Background: a door lever that can be pressed or lifted must come back to level by itself. One spring in each rose does it.

- The lever's weight pulls with 50 N mm. Give at least 100 N mm at level, and no more than 400 N mm at full travel, 54 degrees either way.
- Room: a ring about the lever's axis, from 13.9 to 16.9 mm radius and 11.7 mm high, and out to 25 mm beside the lug and tab.
- A fixed lug and a moving tab, both 8 mm wide, stand in line on one radius. The tab lies between 18.2 and 20.7 mm from the axis, the lug from 21.6 mm outward. Both serve the full height, but in the top 3.8 mm the tab curves in toward the axis, with a 3.8 mm inside radius, to join its plate.
- No free play at level.
- 200,000 openings in a humid room.
- Quantity: 200,000 a year, two per set.

A torsion coil with both legs side by side works in either direction: the tab carries one leg away while the lug holds the other, and the coil always winds tighter.

I use 1.6 mm spring wire, coiled, stress relieved, phosphated and oiled. Fitted at level, it has 30.8 mm mean diameter and five turns. The rate is 206,000 x 1.6⁴ / (64 x 30.8 x 5) = 137 N mm per radian, or 2.4 per degree. Coiled about 75 degrees short of its fitted angle, and so at 30.8 x 5 / 4.792 = 32.1 mm mean diameter, it gives 180 N mm at level and 310 N mm at the stop. Bending stress there is 32 x 310 / (π x 1.6³) = 770 MPa, comfortable for spring wire. The coil closes to 29.9 mm mean diameter at the stop, which leaves 0.25 mm to the 13.9 mm radius inside it.

The legs' inner faces stand 8 mm apart, to pinch lug and tab without play. This takes tight bends: at 3.2 mm mean radius, the upper leg's bend would run 0.4 mm into the inside edge of the tab's curve, which would hold the leg off the lug and leave the lever loose at level. At 1.8 mm, or 1 mm inside the bend, the leg is straight from 16.9 mm off the axis, and the edge beside it begins at 17.1 mm. The bend can bear it: 310 N mm held at the leg's tip is 12.9 N, which 9 mm away makes 116 N mm, or 288 MPa. With a factor of 1.51 for the curvature that is 435 MPa, well below the coil's 770. The legs end 24.1 mm from the axis, 2.5 mm past the lug's near edge. The 1.9 mm pitch leaves 0.3 mm between turns, and the coil is 11.2 mm high.

The model, in CadQuery:

```python
"""Return spring, wound up as fitted with the lever level; z is the lever's axis."""

from math import asin, cos, degrees, radians
import cadquery as cq

spring_lug_w = 8
return_wire, return_d, return_turns, return_pitch = 1.6, 30.8, 5, 1.9  # return spring
leg_bend = 1.8  # tight, so that the upper leg is straight where it meets the tab's curve
leg_tip = 24.1
leg_x = (spring_lug_w + return_wire) / 2
leg_lead = degrees(asin((leg_x - leg_bend) / (return_d / 2 + leg_bend)))  # wrap beyond whole turns, at each end
leg_knee = (return_d / 2 + leg_bend) * cos(radians(leg_lead))
return_rise = return_pitch * (return_turns + leg_lead / 180)

helix = cq.Wire.makeHelix(return_pitch, return_rise, return_d / 2)
turns = helix.rotate(cq.Vector(0, 0, 0), cq.Vector(0, 0, 1), 90 - leg_lead).Edges()[0]

legs = []
for end, side, start in ((0, 1, turns.startPoint()), (1, -1, turns.endPoint())):
    along = turns.tangentAt(end)
    knee = cq.Vector(side * leg_x, leg_knee, end * return_rise - side * leg_bend * along.z)
    bend = cq.Edge.makeTangentArc(start, along * -side, knee)
    tip = knee + bend.tangentAt(1).normalized() * (leg_tip - leg_knee)
    legs.append((start, bend.positionAt(0.5), knee, tip))

(start_0, mid_0, knee_0, tip_0), (start_1, mid_1, knee_1, tip_1) = legs
wire = cq.Wire.assembleEdges(
    [
        cq.Edge.makeLine(tip_0, knee_0),
        cq.Edge.makeThreePointArc(knee_0, mid_0, start_0),
        turns,
        cq.Edge.makeThreePointArc(start_1, mid_1, knee_1),
        cq.Edge.makeLine(knee_1, tip_1),
    ]
)

spring = (
    cq.Workplane(cq.Plane(origin=tip_0, normal=knee_0 - tip_0))
    .circle(return_wire / 2)
    .sweep(wire, transition="transformed")
)

result = spring
```
